The weakest objective of a microscope, 4x with an aperture of 0.10, needs a body that holds its lens group at the right height. Depths are from the shoulder that seats on the nosepiece, toward the slide.
- Nosepiece: RMS thread 20.32 x 0.706 mm, cut 4.8 mm deep; flat seat 24 mm across, sunk at most 1.3 mm.
- Specimen: at 45 mm, with a field 4.5 mm wide.
- Lens group: 12.95 mm across and 6 mm long, front face at 25 mm. Its light leaves through the threaded end.
- Neighbouring objectives: axes 25.5 mm away at the seats, spreading toward the slide.
- Screwed in and out with the fingers, without a tool.
- Load: its own weight and the fingers' torque.
- Wiped with 70% ethanol, 5 to 40 °C.
- 2,000 a year.

What matters here is the distance from shoulder to lens, because it puts the 4x picture in focus together with the others. I turn the barrel from brass C360, which takes a fine thread cleanly, and chrome its outside against ethanol and handling. The bore is left free of chrome and blackened chemically before the lens goes in, because a bright wall would throw stray light into the picture.

A straight 13 mm bore runs from the threaded end to a lip at 25 mm. The lens group drops in from above and rests on this lip, so one turned face sets its height. Glue round its edge keeps it there. The lip's opening is 11 mm. At the lens, 20 mm from the specimen, the light is 2 x 0.10 x 20 + 4.5 = 8.5 mm wide, so nothing is cut off.

With its relief, the RMS thread is 4.2 mm long and ends before the nosepiece's 4.8 mm. The relief lets the 22.5 mm shoulder seat flat.

The knurled ring, 23 mm across and 7 mm long, starts 5 mm down, clear of the sunk seat. The barrel ends at 26 mm, which leaves 19 mm above the specimen.

CAD program (build123d, mm):

```python
"""Barrel 4x. The slide lies toward -z, so depths below the shoulder are negative."""

from build123d import *

RMS = (20.32, 0.706)
BARREL_KNURL = (-5, -12)


def turned(*outline, edge=0.25):
    """Revolves an outline of (diameter, z) about z, and breaks its square outside edges."""
    p = [Vector(d / 2, z) for d, z in outline]
    sense, points = sum(a.cross(b).Z for a, b in zip(p, p[1:] + p[:1])), []
    for a, b, c in zip(p[-1:] + p, p, p[1:] + p[:1]):
        u, v = (b - a).normalized(), (c - b).normalized()
        square = edge and b.X and u.cross(v).Z * sense > 0 and abs(u.dot(v)) < 0.1 and min((b - a).length, (c - b).length) > 2.2 * edge
        points += [b - u * edge, b + v * edge] if square else [b]
    with BuildPart() as part:
        with BuildSketch(Plane.XZ):
            Polygon(*points, align=None)
        revolve(axis=Axis.Z)
    return part.part


def male(thread, tip, root):
    """Outline of an outside thread, from its tip to the relief at its shoulder."""
    d, pitch = thread
    end = root + max(1.5 * pitch, 1) * (1 if tip > root else -1)
    return [(d, tip), (d, end), (d - 1.4 * pitch, end), (d - 1.4 * pitch, root)]


def barrel(*rest):
    """An objective's barrel from its RMS thread and shoulder, at z = 0, to the end of its knurled ring, which is drawn smooth."""
    return turned(*male(RMS, 4.2, 0), (22.5, 0), (22.5, BARREL_KNURL[0]), *[(23, z) for z in BARREL_KNURL], *rest)


result = barrel((20, -12), (20, -25), (18, -26), (11, -26), (11, -25), (13, -25), (13, 4.2))
```
